Job: the slow wheel on a servo's middle pin. It takes 35 N at the teeth when the servo stalls, and hands 0.175 N m to a steel pinion fixed in its centre.

Take its lower face as z=0, in millimetres. The driving pinion is hardened steel: 8 teeth, module 0.3, 25° pressure angle, shift +0.35, axis 6.15 away, teeth from z=-0.35 to 2.9. Ratio 33:8. The centre pinion's hardened stub teeth are ⌀4.64, from z=0 to 2.9, with a shoulder below.

A ⌀6.05 shaft stands 8.25 from the wheel's axis and must not be touched. Another wheel turns just below z=-0.3, and the housing begins at z=3.1. The gear floats by 0.2. It runs in grease at about 275 rpm, and customers do stall it. 100,000 a year, light in weight.

Radius is the tight limit: 8.25 less half the shaft leaves 5.225 mm. With 33 teeth and a shift of -0.35 the tips are cut to 5.13 mm. Hard anodising adds 0.027 / 2 = 0.0135 mm to each surface, so they reach 5.1435 mm, a gap of 0.08 mm.

Since the wheel can't grow outward, its strength must come from width. I use 2.9 mm, the full length of the stub teeth, which brings the load to 35 / 2.9 = 12 N per millimetre of face.

Aluminium 7075 keeps it light, hard anodised against wear. It is the limit of this choice: at a full stall I expect the flanks to come close to yield and to bed in near the tips, so stall cycling has to prove it. Steel would be safer and heavier.

The wheel is a plain ring with a reamed ⌀4.6 seat, left bare so that the stub teeth bed in with 0.04 mm of press. The rim between seat and tooth roots is 2.2 mm thick, enough to carry that press without a hub. The blank is turned, then hobbed on the seat.

The model, in FreeCAD:

```python
"""Third wheel."""

import math
import FreeCAD as App
import Part
from FreeCAD import Vector


class Gear:
    def __init__(self, module, teeth, shift, tip_d, thinning, angle=20):
        self.module = module
        self.teeth = teeth
        self.shift = shift
        self.tip_d = tip_d
        self.thinning = thinning
        self.angle = angle


FINE = 0.3
COAT = 0.027  # hard anodising makes the wheels' teeth so much thicker
WHEEL_3 = Gear(FINE, 33, -0.35, 10.26, 0.035 + COAT, 25)
EDGE = 0.1
LARGE_SEAT_D = 4.6
WHEEL_3_T = 2.9


def polar(r, degrees):
    return Vector(r * math.cos(math.radians(degrees)), r * math.sin(math.radians(degrees)), 0)


def root_d(gear):
    return gear.module * (gear.teeth + 2 * gear.shift - 2.5)


def flank(gear, inner_d):
    """Radius and half angle of a tooth at five points of its involute."""
    alpha, pitch_d = math.radians(gear.angle), gear.module * gear.teeth
    base_d = pitch_d * math.cos(alpha)
    half = (math.pi / 2 + 2 * gear.shift * math.tan(alpha)) / gear.teeth - gear.thinning / pitch_d + math.tan(alpha) - alpha
    start, end = (math.sqrt((max(d, base_d) / base_d) ** 2 - 1) for d in (inner_d, gear.tip_d))
    rolls = [math.sqrt(start ** 2 + (end ** 2 - start ** 2) * k / 4) for k in range(5)]
    return [(base_d / 2 * math.hypot(1, t), math.degrees(half - t + math.atan(t))) for t in rolls]


def toothed(gear):
    """The outline of a gear, with a tooth on +x."""
    inner_d, pitch = root_d(gear), 360 / gear.teeth
    points, edges = flank(gear, inner_d), []
    (foot_r, foot), (tip_r, tip), root_r = points[0], points[-1], inner_d / 2
    for a in (k * pitch for k in range(gear.teeth)):
        edges.append(Part.LineSegment(polar(root_r, a - foot), polar(foot_r, a - foot)).toShape())
        edges.append(Part.Arc(*(polar(r, a - half) for r, half in points[::2])).toShape())
        edges.append(Part.Arc(*(polar(tip_r, a + t) for t in (-tip, 0, tip))).toShape())
        edges.append(Part.Arc(*(polar(r, a + half) for r, half in points[::-2])).toShape())
        edges.append(Part.LineSegment(polar(foot_r, a + foot), polar(root_r, a + foot)).toShape())
        edges.append(Part.Arc(*(polar(root_r, a + t) for t in (foot, pitch / 2, pitch - foot))).toShape())
    return Part.Face(Part.Wire(edges))


wheel = toothed(WHEEL_3).extrude(Vector(0, 0, WHEEL_3_T))
wheel = wheel.cut(Part.makeCylinder(LARGE_SEAT_D / 2, WHEEL_3_T))
# the bore's lower rim is the only closed edge at the bottom
rim = [e for e in wheel.Edges if len(e.Vertexes) == 1 and e.CenterOfMass.z < 1e-6]
wheel = wheel.makeChamfer(EDGE, rim)

result = wheel
Part.show(result)
```
